A cleaning robot needs a cover for the rear of its right flank, behind a hinged door. Measure w outward from the robot's middle plane, y to the rear from its centre, z up from the floor, in mm.

- Door: rear edge at y 68.4, wall 3 mm; it swings out about an upright pin at w 196, y 100
- Back panel: edge at w 159.6, flush
- Cowl above: lower edge at z 495 at y 145, and z 507 at y 212
- Rear guard below: top at z 128, from y 132 back
- Outer skin at z 173, as (w,y): (215.5,105), (212,147), (204,186), (187,220); above that it leans in to about w 208 near the cowl at y 105, and a chamfer over the last 15 mm takes it in to about w 200 at the cowl
- Base flange: grommets of 7.8 mm bore at y 77 and 135, z 182, outer face w 203
- Top frame tabs: outer face w 184, screw holes at y 138 and 162, z 378, reached from inside only
- Ahead of the guard, cover the wheel to within 40 mm of the floor
- Knocks from trolleys; 4,000 a year

The panel is a curved skin that must match four neighbours, made 4,000 times a year, so it is injection-moulded. PC-ABS takes knocks well. The wall is 3 mm.

The mould opens sideways. Pegs and screw bosses, 8 mm across at their tips, point the same way and need no slides. Two pegs push into the base flange's grommets and place the lower edge. Two thread-forming screws from inside hold the top, so no screw shows.

The gap is 0.8 mm to the back panel and the cowl. It is 3.4 mm at the door, which has to swing past, so the panel's front edge lies at y 71.8. A gap of 2.4 mm is too little: near z 180 the door's inner rear corner and the front corner of this panel's raised field would both lie 36.3 mm from the door's pin, and rub. With 3.4 mm the field's corner lies 35.5 mm from the pin, and the door clears by about 0.8 mm as it swings.

The lower edge is stepped. Up to y 130 a leg reaches down to z 35 and covers the wheel ahead of the guard. Behind that the edge runs at z 130, 2 mm over the guard. A field raised by 0.8 mm crosses the front of the skin; the wall is 3.8 mm there.

The model, in CadQuery:

```python
"""Right panel, in its place on the robot: x is -w, y runs to the rear and z up from the floor."""

import math
from itertools import accumulate
import cadquery as cq

WALL = 3
SEAM = 0.8
SWING = 1  # further gap at the door, whose inner rear corner swings past the raised field
SCREW, PILOT = 4.2, 3.3  # thread-forming screw and its pilot hole
RIM_PLAN = [(0, -246), (60, -244.5), (110, -240), (146, -231), (165, -220), (180, -203), (191, -178), (197, -150), (201, -100),
            (202, -30), (201.5, 44), (199, 105), (195, 145), (187, 182), (172, 212), (140, 235), (75, 250), (0, 254)]
SHELL_PLAN = [(0, -262), (65, -260), (120, -255), (160, -246), (181, -233), (197, -212), (207, -183), (212, -152), (216, -100),
              (217.5, -30), (217.5, 44), (215.5, 105), (212, 147), (204, 186), (187, 220), (151, 245), (80, 260), (0, 265)]
RIM_LINE = [(-270, 396.5), (-246, 404), (-231, 409.5), (-203, 424), (-178, 438), (-150, 450.5), (-100, 463), (-30, 474), (44, 483), (145, 495), (212, 507), (290, 523)]
SKIRT_Z = 35
CREASE_Z = 173
DOOR_Y, LEG_Y, BACK_X = 70, 130, 160  # seams: between door and panel, rear of the leg, side of the back panel
GUARD_Z = 128
FLANK_FIELD = ((20, 308), 220, 264, 0.8)  # raised field on each flank: centre in y and z, sizes, height
PLATE = 3
BASE_SIDE = 197
TAB_SIDE = 178
PEG_Z, BOSS_Z, BOSS_D = 182, 378, 8  # panels: pegs below, screws above
FLANK_PEGS = (77, 135)
FLANK_BOSSES = (138, 162)


def tan(degrees):
    return math.tan(math.radians(degrees))


def rod(x, y, z, d, length, draft):
    """A cone from a point towards -x that narrows on its way, or widens if the draft is negative."""
    return cq.Workplane(obj=cq.Solid.makeCone(d / 2, d / 2 - length * tan(draft), length, cq.Vector(x, y, z), cq.Vector(-1, 0, 0)))


def grown(plan, by):
    """A half plan moved outward."""
    whole = [cq.Vector(x, y, 0) for x, y in [(-plan[1][0], plan[1][1]), *plan, (-plan[-2][0], plan[-2][1])]]
    points = []
    for a, b, c in zip(whole, whole[1:], whole[2:]):
        way = ((b - a).normalized() * (c - b).Length + (c - b).normalized() * (b - a).Length).normalized()
        points.append((b.x + way.y * by, b.y - way.x * by))
    return points


def ring(plan, heights):
    """The closed curve round a half plan, level or with a height for each point. It starts in front."""
    heights = heights if isinstance(heights, list) else [heights] * len(plan)
    half = [cq.Vector(x, y, z) for (x, y), z in zip(plan, heights)]
    steps = [math.dist(a, b) for a, b in zip(RIM_PLAN, RIM_PLAN[1:])]
    points = [cq.Vector(-p.x, p.y, p.z) for p in half[:-1]] + half[::-1]
    way = cq.Vector(-half[1].x / steps[0], 0, 0)
    parameters = [0, *accumulate(steps + steps[::-1])]
    return cq.Wire.assembleEdges([cq.Edge.makeSpline(points, tangents=[way, way], parameters=parameters, scale=False)])


rim_curve = cq.Edge.makeSpline([cq.Vector(y, z, 0) for y, z in RIM_LINE])


def rim_z(y):
    low, high = 0, 1
    for _ in range(24):
        middle = (low + high) / 2
        low, high = (middle, high) if rim_curve.positionAt(middle).x < y else (low, middle)
    return rim_curve.positionAt(low).y


rim = [rim_z(y) for _, y in RIM_PLAN]


def shell_body(inset=0):
    """Flanks and back, with the chamfer that runs up to the cowl."""
    rows = [
        (SHELL_PLAN, 0.6, 20),
        (SHELL_PLAN, 0, CREASE_Z),
        (RIM_PLAN, 9, [z - 16 - inset / 4 for z in rim]),
        (RIM_PLAN, -3, [z + 7 - inset / 4 for z in rim]),
        (RIM_PLAN, -4, 545),
    ]
    rings = [ring(grown(plan, out - inset), z) for plan, out, z in rows]
    return cq.Workplane(obj=cq.Solid.makeLoft(rings, True))


def reach(body, x, y, z):
    """How far it is from a point inside a body to its wall, towards -x."""
    line = cq.Edge.makeLine(cq.Vector(x, y, z), cq.Vector(x - 100, y, z))
    return line.intersect(body.val()).Edges()[0].Length()


# The panel seen from its side: its leg reaches down in front of the guard
front, back = DOOR_Y + SEAM + SWING, 300
flank_view = (
    cq.Workplane("YZ", origin=(-300, 0, 0))
    .moveTo(front, SKIRT_Z)
    .lineTo(LEG_Y, SKIRT_Z)
    .lineTo(LEG_Y, GUARD_Z + 2 - 3)
    .tangentArcPoint((LEG_Y + 3, GUARD_Z + 2), relative=False)
    .lineTo(back, GUARD_Z + 2)
    .lineTo(back, 600)
    .lineTo(front, 600)
    .close()
    .extrude(300 - BACK_X - SEAM / 2)
)

# All that lies below the cowl's lower edge
rim_points = [(y, z - SEAM) for y, z in RIM_LINE]
under_rim = (
    cq.Workplane("YZ", origin=(-400, 0, 0))
    .moveTo(*rim_points[0])
    .spline(rim_points[1:], includeCurrent=True)
    .lineTo(400, rim_points[-1][1])
    .lineTo(400, -100)
    .lineTo(-400, -100)
    .lineTo(-400, rim_points[0][1])
    .close()
    .extrude(800)
)

# Raised field
(field_y, field_z), field_width, field_height, field_rise = FLANK_FIELD
field = (
    cq.Workplane("YZ", origin=(-240, field_y, field_z))
    .rect(field_width, field_height)
    .extrude(60)
    .edges("|X")
    .fillet(20)
    .intersect(shell_body(-field_rise))
)

inside = shell_body(WALL)
panel = (
    shell_body()
    .intersect(flank_view)
    .union(field.intersect(flank_view))
    .intersect(under_rim)
    .cut(inside)
)

# Bosses out to the wall, cored down to the wall
fixings = [(-BASE_SIDE, y, PEG_Z) for y in FLANK_PEGS] + [(-(TAB_SIDE + 2 * PLATE), y, BOSS_Z) for y in FLANK_BOSSES]
boss_limit = shell_body(WALL - 0.6)
for x, y, z in fixings:
    depth = min(reach(inside, x, y + side * SCREW / 2, z) for side in (1, -1))
    boss = rod(x, y, z, BOSS_D, depth + 12, -0.6).intersect(boss_limit)
    pilot = rod(x + 1, y, z, PILOT + 0.12, depth - 0.3 + 1, 0.55)
    panel = panel.union(boss).cut(pilot)

result = panel
```
